Design the hand of a drumming toy robot, one shape for left and right. It goes on a round spigot, 9.6 mm across and 4.5 mm long, at the end of a forearm about 12 mm thick; the spigot's root is 8 mm behind the stick's axis. The 4.2 mm drumstick crosses the spigot's axis at a right angle, comes in from the drum's side and ends 5.8 mm past that axis. Its ball, 36 mm out, passes on at most 12 N before the stick bends. The hand is in plain view, should read as fingers closed round a stick, and is needed 200,000 times a year.

The hand is a hollow ABS moulding that cements to both neighbours. Its back is a socket 9.8 mm across and 4.5 mm deep; the core runs on toward the knuckles, so that no thick lump sinks.

The stick crosses this hollow and is held twice: in about 5 mm of thumb and palm on the drum's side, and in a blind seat in the far wall. The two supports take the ball's leverage. The hole is 4.35 mm, and its mouth is flared by 0.5 mm so that a bent stick meets no sharp edge.

Four rounded fingers, 14.8 mm wide together, wrap a 16 by 14.2 mm palm that tapers by 4° to the forearm. Top and bottom match, so half a turn makes a left hand into a right one and a single tool serves. It parts in the plane of the stick's axis, where it is widest, and one slide cores the stick's hole.

The part in OpenSCAD (millimetres):

```openscad
// Fist. Four fingers curled round the stick, on a palm that caps the wrist.

$fn = 96;

DRAFT = 1.0;
SLIGHT = 0.6;  // draft of ribs, bosses and seats
PLAY = 0.1;
RUNNING = 0.15;  // clearance of the hole on the stick, which is cemented in
WRIST_Y = -44;
WRIST_D = 9.6;
WRIST_L = 4.5;
GRIP_Y = -52;
FIST_W = 14.8;
FIST_H = 13.6;
FINGER_GROOVE = 0.9;
PALM_W = 16;
PALM_H = 14.2;
PALM_R = 5.5;
PALM_TAPER = 4;
THUMB_D = 9.6;
THUMB_L = 1.8;
STICK_D = 4.2;
STICK_GRIP = 5.8;

mouth_y = WRIST_Y - GRIP_Y;
knuckle_y = -2.2;

function rise(run, degrees) = run * tan(degrees);
function unit(v) = v / norm(v);
function turn(a, b) = atan2(a[0] * b[1] - a[1] * b[0], a * b);  // angle from a to b
function steps(angle) = max(2, ceil($fn * abs(angle) / 360));

// The points of a corner p between its neighbours, rounded by r.
function rounded(before, p, after, r) =
    let (a = unit(p - before), b = unit(after - p),
         bend = turn(a, b), hand = sign(bend),
         centre = p - a * r * tan(abs(bend) / 2) + hand * r * [-a[1], a[0]],
         heading = atan2(a[1], a[0]), n = steps(bend))
    [for (i = [0:n])
        let (t = heading + bend * i / n)
        centre + hand * r * [sin(t), -cos(t)]];

// A polygon's points from corners [x, y] or [x, y, radius].
function outline(corners) =
    let (n = len(corners), points = [for (c = corners) [c[0], c[1]]])
    [for (k = [0:n - 1])
        each len(corners[k]) > 2
            ? rounded(points[(k + n - 1) % n], points[k], points[(k + 1) % n], corners[k][2])
            : [points[k]]];

// An arc from a through m to b, without its last point.
function three_point_arc(a, m, b) =
    let (u = m - a, v = b - a, uu = u * u, vv = v * v,
         centre = a + [v[1] * uu - u[1] * vv, u[0] * vv - v[0] * uu]
                      / (2 * (u[0] * v[1] - u[1] * v[0])),
         s = a - centre, sweep = turn(s, b - centre), n = steps(sweep))
    [for (i = [0:n - 1])
        let (t = sweep * i / n)
        centre + [s[0] * cos(t) - s[1] * sin(t), s[0] * sin(t) + s[1] * cos(t)]];

// A solid of revolution from corners (radius, height).
module turned(corners) {
    rotate_extrude() polygon(outline(corners));
}

module fingers() {
    finger = FIST_W / 4;
    r = FIST_H / 2;
    edges = [for (k = [0:4]) (k - 2) * finger];
    drops = [2.8, FINGER_GROOVE + 0.2, FINGER_GROOVE, FINGER_GROOVE + 0.2, 2.8];
    rotate([0, 90, 0])
        rotate_extrude()
            polygon([
                [0, edges[0] - 0.3],
                for (k = [0:3])
                    each three_point_arc(
                        [r - drops[k], edges[k]],
                        [r - (k == 0 || k == 3 ? 0.7 : 0), edges[k] + finger / 2],
                        [r - drops[k + 1], edges[k + 1]]),
                [r - drops[4], edges[4]],
                [0, edges[4] + 0.3]
            ]);
}

// knuckles, and the palm that narrows to the wrist
module palm() {
    hull()
        for (x = [-1, 1], z = [-1, 1])
            translate([x * (PALM_W / 2 - PALM_R), 0, z * (PALM_H / 2 - PALM_R)])
                rotate([-90, 0, 0])
                    turned([
                        [0, knuckle_y],
                        [PALM_R - rise(-knuckle_y, DRAFT), knuckle_y, 1.8],
                        [PALM_R, 0],
                        [PALM_R - rise(mouth_y, PALM_TAPER), mouth_y, 0.7],
                        [0, mouth_y]
                    ]);
}

// thumb and forefinger round the stick
module thumb() {
    rotate([0, -90, 0])
        turned([
            [0, FIST_W / 2 - 1],
            [THUMB_D / 2, FIST_W / 2 - 1],
            [STICK_D / 2 + 1.3, PALM_W / 2 + THUMB_L, 0.5],
            [0, PALM_W / 2 + THUMB_L]
        ]);
}

module fist_room() {
    r = WRIST_D / 2 + PLAY;
    rotate([-90, 0, 0])
        turned([
            [0, mouth_y + 0.5],
            [r + 0.3, mouth_y + 0.5],
            [r + 0.3, mouth_y],
            [r + rise(WRIST_L, SLIGHT), mouth_y - 0.4],
            [r, mouth_y - WRIST_L],
            [r - 0.25, -4.4, 4.2],
            [0, -4.4]
        ]);
}

// Its mouth is flared, so that a bent stick meets no edge.
module fist_grip() {
    r = (STICK_D + RUNNING) / 2;
    lead = 0.5;
    length = PALM_W / 2 + THUMB_L + STICK_GRIP + PLAY;
    translate([-PALM_W / 2 - THUMB_L, 0, 0])
        rotate([0, 90, 0])
            turned([
                [0, -0.5],
                [r + lead, -0.5],
                [r + lead, 0],
                [r, lead],
                [r, length],
                [0, length]
            ]);
}

difference() {
    union() {
        fingers();
        palm();
        thumb();
    }
    fist_room();
    fist_grip();
}
```
